Design the rear wall of a wide clothes drawer. It closes the box and holds up the rear edge of the base.

Take heights from the lower edge of the drawer's side walls, which are 170 mm high, 16 mm thick and 870.1 mm apart inside. Your part stands between them, flush with their rear ends. Through each side come two 4 x 40 countersunk wood screws, at heights 48 and 144 and 8 mm from the rear end.

The base is 4 mm thick, with its underside at 18, and reaches 7.5 mm into your part along its whole length. Under its middle runs a 10 mm steel tube, from front to rear, which touches the base and reaches in just as far.

With 10 kg in the drawer the part carries up to 50 N downward, half of it from the tube. It is the last piece of the box that the buyer fits. 15,000 a year, three in each chest.

The screws enter the ends 8 mm from the rear face, so a 16 mm board puts them in mid-thickness. I take painted MDF strip with R1 edges, 170 mm high to match the sides, sawn to 870.1 mm. Each end has two 2.8 mm pilots, because MDF splits easily when screwed into its edge. The screws bite 24 mm.

A groove 4.4 mm wide and 8 mm deep runs the full length of the inner face. It has 0.4 mm of play in height and 0.5 mm in depth, so the back can be pushed onto the base without force.

At mid-length a round-ended notch, 10.4 mm wide, drops 10 mm below the groove. The tube rests in it and cannot roll sideways. Beneath it 8 mm of board is left to carry the tube's 25 N.

The model, in OpenSCAD:

```openscad
/*
Drawer back.

The origin is in the middle of the board, 85 mm above the lower edge of the drawer's sides; the inner face looks toward -Y.
BASE_Z and BOX_CAM_Z (the screws' heights) count from 15 mm below that edge.
*/

$fn = 96;

WIDTH = 964;
BOARD = 18;
EDGE_R = 1;
INNER_X = WIDTH / 2 - BOARD;
GROOVE_PLAY = 0.4;
GROOVE_RUN_OUT = 3;
WALL = 16;
BOX_H = 170;
BOX_LOW = 15;
BASE_T = 4;
BASE_Z = BOX_LOW + 18;
BASE_LAP = 7.5;
BASE_GROOVE_DEEP = 8;
BOX_CAM_Z = [63, 159];
SUPPORT_D = 10;
SUPPORT_PLAY = 0.4;
SLIDE_DEEP = 12.7;
SLIDE_ROOM = SLIDE_DEEP + 0.25;  // the slide spreads by up to 0.5, and must never be squeezed; drawn as fitted
BOX_X = INNER_X - SLIDE_ROOM - WALL;  // inner face of a drawer side
BASE_W = 2 * (BOX_X + BASE_LAP);
BASE_GROOVE_W = BASE_T + GROOVE_PLAY;
BASE_GROOVE_L = BASE_W + 2 * GROOVE_RUN_OUT;
PILOT = 2.8;
LONG_SCREW = 40;
BOTH = [-1, 1];

BOX_MID_Z = BOX_LOW + BOX_H / 2;

EPS = 0.01;

// The groove for a drawer's base, with the notch in which its support lies.
module base_groove(length) {
    r = (SUPPORT_D + SUPPORT_PLAY) / 2;
    translate([0, BASE_GROOVE_DEEP, 0])
        rotate([90, 0, 0])
            linear_extrude(BASE_GROOVE_DEEP + EPS) {
                // groove
                hull()
                    for (s = BOTH)
                        translate([s * (length - BASE_GROOVE_W) / 2, BASE_GROOVE_W / 2])
                            circle(d = BASE_GROOVE_W);
                // notch
                translate([-r, r - SUPPORT_D])
                    square([2 * r, BASE_GROOVE_W + SUPPORT_D - r]);
                translate([0, r - SUPPORT_D])
                    circle(r);
            }
}

module board() {
    rotate([90, 0, 90])
        linear_extrude(2 * BOX_X, center = true)
            offset(r = EDGE_R)
                offset(delta = -EDGE_R)
                    square([WALL, BOX_H], center = true);
}

module screws() {
    for (s = BOTH, z = BOX_CAM_Z)
        translate([s * (BOX_X + WALL), 0, z - BOX_MID_Z])
            rotate([0, -s * 90, 0])
                cylinder(h = LONG_SCREW + 1, d = PILOT);
}

module back() {
    difference() {
        board();
        translate([0, -WALL / 2, BASE_Z - BOX_MID_Z])
            base_groove(BASE_GROOVE_L);
        screws();
    }
}

back();
```
